The right mop of a cleaning robot is turned by this last gear, which must also raise the mop's spindle by at least 8 mm when it runs backward, and let it sink 2 mm below its working height. Heights are in mm above the floor: the upright Ø5 spindle carries a cross pin, centred at 36 while mopping (a slotted spring pin ISO 8752, 2 × 16, whose free ends can spring open to Ø2.4), and a 14-tooth pinion of module 0.8, shifted +0.25, drives from 24.0 away with teeth from 27.9 to 32.7; a Ø9 bush ends below at 27.9, and above there is room of Ø18.9 up to 46.8. Seen from above, mopping runs counter-clockwise at 180 rpm with 0.14 N m, 0.5 at peak, and a clutch stops the spindle from turning clockwise; 200,000 are made yearly, and the gear is greased.

Acetal slides well on the steel pin and spindle, and only moulding makes teeth and ramps together cheaply. At 24.0 mm from the pinion, 46 teeth with a shift of −0.25 fit. The peak puts 0.5 N m / 18.4 mm = 27 N on teeth 4.3 mm wide.

A crown of Ø17 stands on the gear, with two ramps half a turn apart. Each stays level for its first 15° and climbs over the next 120°. In forward running an upright face at the ramp's foot pushes the pin. Each side takes about 38 N at peak. The round pin bears on the flat face along a line some 2.5 mm long, which by Hertz's formula gives about 115 MPa (acetal of 2.8 GPa). That is about where acetal begins to yield under a line contact, so a jam may leave a faint dent; at 0.14 N m it is about 60 MPa.

In reverse the spindle is held, and the pin climbs 8.9 mm onto a level ledge, against a stop. The ramp's foot is the gear's own face, at 32.7, and is there to let the mop sink and follow the floor: 2 mm down, a pin end of Ø2.4 reaches to 36 − 2 − 1.2 = 32.8.

The four slots for the pin, at the feet and the ledges, are 2.5 mm wide, because its free ends can measure 2.4. In slots of 2.06 mm, which would do for a plain Ø2 pin, and with ramps that climbed at once, from 32.9 at the slot's middle, they would catch between the stop and the step where the ramp leaves the slot, after about 1.35 mm of sink, and at the top the pin would halt 0.15 mm short of the ledge. At the crown's inner edge, 5.0 mm from the axis, half a slot of 2.5 mm takes up 14.5°. The ramps therefore stay level for 15°, so that the sunk pin meets no step when it has to climb.

The bore is 5.2 mm, and a Ø9 hub stands 0.1 mm over the bush. Pockets in both faces thin the web. The gate is on top of a stop, where nothing runs.

The part in CadQuery (millimetres):

```python
"""Right mop gear."""

import math
import cadquery as cq

HEAVY = 3.4  # thickness of the robot's floor, on which the gear case stands
THIN = 1.8  # wall of the gear case
DRAFT = 1.0
DEEP_DRAFT = 0.6  # tall ribs and walls that are drafted on both faces
PLAY = 0.2  # running fit in a moulding
FLOOR_Z = 18
DECK = FLOOR_Z + HEAVY
MOP_GEAR = (0.8, 46, -0.25)
BACKLASH = 0.12  # of a module, on each gear
LOW = (2.5, 6.5)
CASE_DEPTH = 12
PIN_SLOT = 2.5  # the free ends of the 2 mm spring pin can measure 2.4
MOP_LIFT = 9
SPINDLE_D = 5
RAMP_R = (4, 8.5)
RAMP_SWEEP = 135
RAMP_FOOT = 35
CROWN_Z = RAMP_FOOT + MOP_LIFT + 2.1  # top of the ramps' two end stops
PAD_FLOAT = 2  # a pad can sink so far below the floor, so that its spring bears on the floor and not on the ramp


def sin(angle):
    return math.sin(math.radians(angle))


def cos(angle):
    return math.cos(math.radians(angle))


def tan(angle):
    return math.tan(math.radians(angle))


def polar(r, angle):
    return r * cos(angle), r * sin(angle)


def hole(d, z0, z1):
    return cq.Workplane("XY", origin=(0, 0, z0)).circle(d / 2).extrude(z1 - z0)


def turned(points):
    """A section of (radius, z) revolved about an upright axis."""
    return cq.Workplane("XZ").polyline(points).close().revolve(360, (0, 0, 0), (0, 1, 0))


def pitch_r(gear):
    return gear[0] * gear[1] / 2


def tip_r(gear):
    return pitch_r(gear) + gear[0] * (1 + gear[2])


def teeth(gear, z0, z1):
    """A 20 degree involute gear, with a tooth on +x."""
    m, count, shift = gear
    base, root, tip = pitch_r(gear) * cos(20), pitch_r(gear) - m * (1.25 - shift), tip_r(gear)
    involute = lambda r: math.degrees(math.sqrt(max((r / base) ** 2 - 1, 0)) - math.acos(min(base / r, 1)))
    half = lambda r: math.degrees((math.pi / 2 + 2 * shift * tan(20) - BACKLASH) / count) + involute(pitch_r(gear)) - involute(r)
    mid, step = (base + tip) / 2, 360 / count
    profile = cq.Workplane("XY", origin=(0, 0, z0)).moveTo(*polar(root, -half(base)))
    for k in range(count):
        a = k * step
        profile = (
            profile.lineTo(*polar(base, a - half(base)))
            .threePointArc(polar(mid, a - half(mid)), polar(tip, a - half(tip)))
            .lineTo(*polar(tip, a + half(tip)))
            .threePointArc(polar(mid, a + half(mid)), polar(base, a + half(base)))
            .lineTo(*polar(root, a + half(base)))
        )
        if k < count - 1:
            profile = profile.lineTo(*polar(root, a + step - half(base)))
    return profile.close().extrude(z1 - z0)


def web_pocket(gear, hub_r, z, depth):
    """The ring that is cored out between hub and rim, from the face at z."""
    rim = pitch_r(gear) - 2.2 * gear[0] - 1
    ring = turned([(hub_r, z), (rim, z), (rim - 0.2, z + depth), (hub_r + 0.2, z + depth)])
    return ring.faces(">Z" if depth > 0 else "<Z").edges("%CIRCLE").fillet(0.5)


MOP_Z = DECK + THIN + CASE_DEPTH


def ramp(z0, z1, a0, a1):
    """A wedge to cut from the lift gear's crown, whose underside climbs from z0 to z1."""
    steps = max(round(abs(a1 - a0) / 15), 2)
    sections = []
    for k in range(steps + 1):
        a, z = a0 + (a1 - a0) * k / steps, z0 + (z1 - z0) * k / steps
        corners = ((RAMP_R[0] - 1, z), (RAMP_R[1] + 1, z), (RAMP_R[1] + 1, z + 15), (RAMP_R[0] - 1, z + 15))
        sections.append(cq.Wire.makePolygon([cq.Vector(*polar(r, a), h) for r, h in corners], close=True))
    return cq.Workplane(obj=cq.Solid.makeLoft(sections))


def pin_slot(angle, z0, z1):
    """A radial slot for the spring pin, widening upward."""
    low, high = PIN_SLOT / 2, PIN_SLOT / 2 + (z1 - z0) * tan(DEEP_DRAFT)
    return (
        cq.Workplane("YZ")
        .polyline([(-low, z0), (low, z0), (high, z1), (-high, z1)])
        .close()
        .extrude(RAMP_R[1] + 2)
        .rotate((0, 0, 0), (0, 0, 1), angle)
    )


top, foot = MOP_Z - LOW[0], MOP_Z - LOW[1] - 0.3

lean = (CROWN_Z - top) * tan(DRAFT)
crown = turned([(RAMP_R[0] + 1, top), (RAMP_R[1], top), (RAMP_R[1] - lean, CROWN_Z), (RAMP_R[0] + 1 + lean, CROWN_Z)])

# both cuts begin under the gear's face, which is added later and forms the foot; the ramp rises out of it after 15 degrees, clear of the slot
track = ramp(RAMP_FOOT - PAD_FLOAT - 1.7, RAMP_FOOT + MOP_LIFT - 0.3, 0, RAMP_SWEEP)
for a, lift in ((0, -PAD_FLOAT - 0.5), (RAMP_SWEEP, MOP_LIFT - 0.25)):
    track = track.union(pin_slot(a, RAMP_FOOT + lift, CROWN_Z + 1))
crown = crown.cut(track).cut(track.rotate((0, 0, 0), (0, 0, 1), 180))

gear = (
    teeth(MOP_GEAR, foot, top)
    .union(hole(9, foot - 0.4, foot))
    .union(crown)
    .cut(web_pocket(MOP_GEAR, RAMP_R[1] + 0.3, top, -1.2))
    .cut(web_pocket(MOP_GEAR, 5, foot, 1.2))
    .cut(hole(SPINDLE_D + PLAY, foot - 1, top))
)

result = gear
```
